- Job: the end piece of the horizontal tubes that tie a gantry's four posts together; it joins a tube's end to the face of a post.
- Tube: 100 wide, 150 high, centred on the joint's axis.
- Post: a tube with a 10 mm wall and outer corner radius 20. Its face is 180 wide on most joints and 260 on some.
- The post has four M10 threads, 50 to each side of the axis and 97 above and below it.
- Worst joint: it carries one end of the beam under an infeed conveyor, with 3 kN down and 1 kN m of bending in the vertical plane.
- Indoors, with oil and mill dust.
- 40 a year.

The joint must pass 1 kN m into four threads that lie outside the tube. The upper and lower screws are 194 mm apart, so each of the two in tension pulls 1,000 / (2 x 0.194) = 2.6 kN. They stand 22 mm from the tube's face. With 70 mm of plate working for each screw, 15 mm of thickness gives 57 N m / 2,625 mm³ = 22 MPa.

I make it 140 wide, because the narrow post face is flat only over 180 - 2 x 20. The height of 230 leaves 18 mm from hole centre to edge. The holes are 11 mm for M10.

The plate is laser-cut from S355 and welded round the tube's end. That closes the tube, so a 10 mm hole in the middle lets the hot air out.

The part in build123d (millimetres):

```python
"""Tie plate."""

from build123d import *

SIDES = (-1, 1)


def corners(x, *ys):
    """Points mirrored about both axes."""
    return sorted({(i * x, j * y) for i in SIDES for j in SIDES for y in ys})


CLEAR = {5: 5.5, 6: 6.6, 8: 9, 10: 11, 12: 13.5, 16: 17.5}  # ISO 273, medium
VENT = 10  # lets the air out of a tube that is welded shut
TIE_PLATE, TIE_BOLTS = (140, 230, 15), corners(50, 97)


def plate(size, *patterns, radius=3):
    """A rectangular plate on z = 0; each pattern is (diameter, centres)."""
    with BuildPart() as piece:
        with BuildSketch():
            RectangleRounded(size[0], size[1], radius)
            for d, spots in patterns:
                with Locations(*spots):
                    Circle(d / 2, mode=Mode.SUBTRACT)
        extrude(amount=size[2])
    return piece.part


CENTRE = [(0, 0)]

result = plate(TIE_PLATE, (CLEAR[10], TIE_BOLTS), (VENT, CENTRE))
```
